We need a pivot pin for the claw of a toddler's robot, two per toy, 80,000 a year. It joins a moving jaw to the wrist for good: no child or parent may be able to take it out, and the jaw may be pulled with 70 N across the pin.

Datum is the middle of the wrist. The wrist is a plastic tube with a 4.2 mm bore, its ends 10.2 mm either side of the datum. The bore widens to 4.4 mm toward its ends, and the last 0.6 mm at each end flares to 5.0 mm. The jaw's two lugs lie against those ends; each is 2.3 mm thick with a 4.2 mm hole. As the jaw turns, both lugs ride over clicks and spring outward by 0.35 mm, which the pin must allow. Both ends stay in view and will be mouthed.

A screw could be undone, so this is a rivet. It is moulded in PP, lying in the mould, with one head and a plain tail. After fitting, a hot punch forms the tail into a second head like the first. The program draws the rivet as moulded, since a second head of 6.8 mm couldn't pass the 4.2 mm holes. The tail runs on plain for 3.2 mm past the underside of the second head, to fill that head's 40 mm³: 40 / 12.6 = 3.2 mm.

The shank is 4.0 mm, with 0.2 mm play in the 4.2 mm holes. A 70 N pull shears it at both lugs: 70 / (2 × 12.6) = 2.8 MPa, low for PP. The flared mouths of the bore don't support it, so it also bends there. From the middle of a lug to the foot of the flare is 1.75 mm: 35 N × 1.75 mm = 61 N·mm, and 61 / 6.3 mm³ = 9.7 MPa. PP yields at about 30 MPa, so the shank holds.

The lugs' outer faces are 25.0 mm apart. The heads are 26.0 apart, so each lug has 0.5 mm to spring, against the 0.35 it needs. A head clamped tight would lock the clicks, and the punch presses the soft tail down on whatever lies under it. So the jaw is first set between two clicks, which holds the lugs' outer faces 25.7 mm apart. The first head is pressed home, and a steel shim 0.3 mm thick lies under the second until it is hard. The shim is in two halves that close round the tail and draw apart sideways: soft plastic would fill the open slot of a fork and set against the lug.

The heads are 6.8 mm across and 1.1 high, so they cover the holes by 1.3 mm all round. Their outer edges are rounded, and each has a small raised dot. The edges next to the lugs are square, and must be free of flash.

CAD program (CadQuery, mm):

```python
"""Jaw rivet, drawn as moulded, with its outer head and a plain tail. Through both lugs and the wrist; a hot punch then forms the tail into an inner head like the outer one, with the jaw set between two clicks."""

import cadquery as cq

PIVOT_W = 20.4
LUG_T = 2.3
RIVET_HEAD_D, RIVET_HEAD_H, RIVET_DOT_D = 6.8, 1.1, 3.2
RIVET_D = 4
RIVET_LIFT = 0.5
RIVET_TAIL = 3.2  # past the underside of the inner head, to fill it

LUG_Z = PIVOT_W / 2
RIVET_Z = LUG_Z + LUG_T + RIVET_LIFT

r, dot, top = RIVET_HEAD_D / 2, RIVET_DOT_D / 2, RIVET_Z + RIVET_HEAD_H

rivet = (
    cq.Workplane("XZ")
    .polyline([
        (0, -RIVET_Z - RIVET_TAIL),
        (RIVET_D / 2, -RIVET_Z - RIVET_TAIL),
        (RIVET_D / 2, RIVET_Z),
        (r, RIVET_Z),
        (r - 0.15, top - 0.05),
        (dot, top),
        (dot - 0.3, top + 0.5),
        (0, top + 0.5),
    ])
    .close()
    .revolve(360, (0, 0, 0), (0, 1, 0))
)

# The head's upper rim is the second widest circle
rivet = rivet.edges(cq.selectors.RadiusNthSelector(-2)).fillet(0.5)
rivet = rivet.faces(">Z").edges().fillet(0.4)

result = rivet
```
